- Keeps a chain sprocket at its distance from a bearing on a crawler's drive shaft.
- Positions are measured along the shaft from the track sprocket's middle plane.
- Shaft: 29.98 diameter, turning at 80 rpm.
- Bearing inner ring: 39.7 outside, end face at 82.1.
- Chain sprocket: flat face at 118.5, bore 30, with two opposite keyways 8 wide that measure 36.6 across and run out through that face.
- A fixed steel plate stands round the spacer from 106 to 110, with a hole of 42.
- An M8 screw in the shaft's end clamps the whole row with about 16 kN. The spacer passes that force on and carries no torque.
- Rain, mud and some chain oil.
- 200 a year.

The two faces fix the length at 118.5 - 82.1 = 36.4 mm. What is left to choose is the outside, the fit and the material.

An outside of 38 stays within the bearing's inner ring, so the spacer can't touch the seal, and it leaves 2 mm all round in the plate's hole. The bore is 30.2: it slides on easily and still sits nearly central.

With 0.5 mm chamfers the end faces measure 31.2 to 37 in diameter, or 311 mm². The clamp's 16 kN presses on the bearing's ring with 51 MPa. At the other end the chain sprocket's two keyways take away about 45 mm² of contact, which leaves 266 mm² and 60 MPa. C45 takes both without settling.

I turn it from tube, part it off and face it to length. The faces have to be parallel, or tightening the screw would bend the shaft. Zinc plating keeps the rust off.

CAD program (CadQuery, mm):

```python
"""Chain spacer. z = 0 is its end on the bearing's inner ring, 82.1 from the track sprocket's middle plane."""

import cadquery as cq

LEAD_IN = 0.5
HUB_L = 56
SHAFT_D = 30
SPACER_D = 38
SPACER_L = 16
UCF_RING = 38.1
RING_END_V = HUB_L / 2 + SPACER_L + UCF_RING
CHAIN_SEAT_V = 118.5


def bush(outside, bore, length):
    return (
        cq.Workplane("XY")
        .circle(outside / 2)
        .circle(bore / 2)
        .extrude(length)
        .faces("<Z or >Z")
        .edges()
        .chamfer(LEAD_IN)
    )


result = bush(SPACER_D, SHAFT_D + 0.2, CHAIN_SEAT_V - RING_END_V)
```
